A mower's battery pack must not rattle in its box, and the pad between pack and hatch sees to that.

- The pack is 68 × 94 mm in plan, weighs 270 g and bears upward against the roof of its box. Its underside is five round cells, about 19 mm thick and 18.7 mm apart, which lie across the 68 mm width.
- With the hatch shut, the cells' lowest lines are 4 mm above the level of the tops of four ribs on the hatch. These are 2 mm thick, 20 mm apart, and run across the 68 mm width, 10 and 30 mm to either side of the middle. A rim of the same height bears 1.5 mm of the pad along each 94 mm side.
- Shocks reach 10 g.
- Owners open the hatch now and then; the pad has to recover each time.
- The box is closed, but can be damp and reach 50 °C.
- Yearly need: 30,000.

The pad fills a 4 mm gap and must still push after tolerances and some set. I take foam 6 mm thick, squeezed by a third.

At 10 g the pack pulls with 0.27 × 98 = 26 N. Over the hatch's four ribs, the pad can't be trusted to hold that. They stand under the hollows between the cells, where the gap is over 6 mm, so they squeeze no foam. Only the rim does, under the cells' ends, on about 180 mm² in all; 26 N would be about 145 kPa there, and elsewhere the foam merely sags between the ribs.

So I ask the hatch's designer for five ribs in place of the four, again 2 mm thick and level with the rim, but 18.7 mm apart: one in the middle, and the others 18.7 and 37.4 mm to either side of it. Each then stands under the middle of a cell. The pad is drawn to suit these five, and mustn't be relied on over the four. Ribs and rim then squeeze about 5 × 2 × 65 + 180 = 830 mm², which carries 31 kPa. Medium closed-cell EPDM foam is enough: it gives 35 kPa or more when squeezed by a quarter, takes up hardly any water, stands 50 °C and springs back. The hatch stays easy to close.

It covers the pack's whole plan, so with those five ribs it presses on all five cells alike. The corners have 5 mm radii. A flat outline without holes can be cut from sheet with a simple steel-rule die.

CAD program (CadQuery, mm):

```python
"""Battery pad."""

import cadquery as cq

BATTERY = (68, 94, 22)

thick = 6

result = (
    cq.Workplane("XY")
    .rect(*BATTERY[:2])
    .extrude(thick)
    .edges("|Z")
    .fillet(5)
)
```
